This plate joins a customer's servo motor to the tubular neck of a gearbox. Take the neck's top face as zero, heights upwards in mm.

The neck is Ø92 outside and Ø62 inside, with six M5 threads on a Ø82 circle. The motor's face must lie at 20, so that its shaft reaches the coupling. The motor has a Ø80 pilot, 3 high, and four M6 screws on a Ø100 circle. A coupling hub of Ø55 turns in the middle up to a height of 10; it is already on the motor's shaft when the motor is lowered in.

The plate must centre the motor on the neck and hold 17 N m, reversing. The motor comes off for service while the plate stays on the neck. Plan for 1,500 a year.

The two screw circles set the problem: Ø82 for the neck lies almost on the motor's Ø80 pilot. I put the neck's screws inside, heads down at 10 mm height, in counterbores that break into the pilot bore. An M5 head ends at 15 mm and the pilot reaches down to 17 mm, which leaves 2 mm. The motor can then come off alone.

The plate is 6061, milled from sawn plate in two set-ups. It is 100 mm square with its corners trimmed to Ø130, enough for M6 threads on Ø100. It is 22 mm thick: 20 mm up to the motor and a 2 mm recess that drops over the neck and centres on it.

The pilot bore is 10 mm deep. Below it a 70 mm hole lets the 55 mm hub through with 7.5 mm all round.

The model, in build123d:

```python
"""Motor plate. Here z = 0 lies 137 mm below the neck's top face, so take 137 off for the heights in the text."""

import math
from build123d import *

def tan(degrees):
    return math.tan(math.radians(degrees))


EDGE = 0.5  # lead-in and broken edge
DRILL_POINT = 140
TAP_DRILL = {4: 3.3, 5: 4.2, 6: 5, 8: 6.8, 12: 10.5}
CLEARANCE = {4: 4.5, 5: 5.5, 6: 6.6}
SCREW = 5
NECK_D, NECK_TOP = 92, 137
PLATE_SIDE, PLATE_CORNER_D, PLATE_BOTTOM, PLATE_TOP, PLATE_BORE = 100, 130, 135, 157, 70
PLATE_CIRCLE, PLATE_SCREWS, PLATE_COUNTERBORE = 82, 6, 10
MOTOR_PILOT, MOTOR_PILOT_FLOOR, MOTOR_CIRCLE, MOTOR_SCREW, MOTOR_TAP = 80, 147, 100, 6, (14, 16)  # IEC 60072 flange FF100
SPARE_HOLE, SPARE_DEPTH, SPARE_CIRCLE, SPARE_ANGLE = 5, 10, 105, 36


def on_circle(d, count, start=0):
    angles = [math.radians(start + 360 * k / count) for k in range(count)]
    return [(d / 2 * math.cos(a), d / 2 * math.sin(a)) for a in angles]


PLATE_HOLES = on_circle(PLATE_CIRCLE, PLATE_SCREWS)
MOTOR_HOLES = on_circle(MOTOR_CIRCLE, 4, 45)
SPARE_HOLES = on_circle(SPARE_CIRCLE, 2, SPARE_ANGLE)


def half_section(corners):
    """Half the section of a turned shape, with its chamfers and radii."""
    with BuildSketch(Plane.XZ) as section:
        Polygon(*[(c[0] / 2, c[1]) for c in corners], align=None)
        for d, z, size in (c for c in corners if len(c) == 3):
            corner = section.vertices().sort_by_distance((d / 2, z, 0))[0]
            if size > 0:
                chamfer(corner, size)
            else:
                fillet(corner, -size)
    return section.sketch


def cutter(corners):
    with BuildPart() as tool:
        revolve(half_section(corners), Axis.Z)
    return tool.part


def drilled(d, depth):
    """A blind hole down from z = 0, ending in the drill's point."""
    return cutter([(0, 0), (d, 0), (d, -depth), (0, -depth - d / 2 / tan(DRILL_POINT / 2))])


def tapped(d, thread, depth):
    """A blind tapped hole down from z = 0, with a chamfered mouth."""
    core = TAP_DRILL[d]
    return cutter([(0, 0), (d + 0.6, 0), (d, -0.3), (d, -thread), (core, -thread), (core, -depth), (0, -depth - core / 2 / tan(DRILL_POINT / 2))])


def bored(d, depth, mouth=EDGE):
    """A flat-bottomed bore down from z = 0, with its lead-in."""
    return cutter([(0, 0), (d + 2 * mouth, 0), (d, -mouth), (d, -depth), (0, -depth)])


with BuildPart() as plate:
    with BuildSketch(Plane.XY.offset(PLATE_BOTTOM)):
        Rectangle(PLATE_SIDE, PLATE_SIDE)
        Circle(PLATE_CORNER_D / 2, mode=Mode.INTERSECT)
    extrude(amount=PLATE_TOP - PLATE_BOTTOM)
    chamfer(plate.edges().filter_by(Axis.Z, reverse=True), EDGE)
    with Locations(Plane((0, 0, PLATE_BOTTOM), (1, 0, 0), (0, 0, -1))):
        add(bored(NECK_D, NECK_TOP - PLATE_BOTTOM), mode=Mode.SUBTRACT)
    with Locations((0, 0, PLATE_TOP)):
        Hole(PLATE_BORE / 2)
        add(bored(MOTOR_PILOT, PLATE_TOP - MOTOR_PILOT_FLOOR), mode=Mode.SUBTRACT)
        with Locations(*PLATE_HOLES):
            CounterBoreHole(CLEARANCE[SCREW] / 2, PLATE_COUNTERBORE / 2, PLATE_TOP - MOTOR_PILOT_FLOOR)
        with Locations(*MOTOR_HOLES):
            add(tapped(MOTOR_SCREW, *MOTOR_TAP), mode=Mode.SUBTRACT)
        with Locations(*SPARE_HOLES):
            add(drilled(SPARE_HOLE, SPARE_DEPTH), mode=Mode.SUBTRACT)

result = plate.part
```
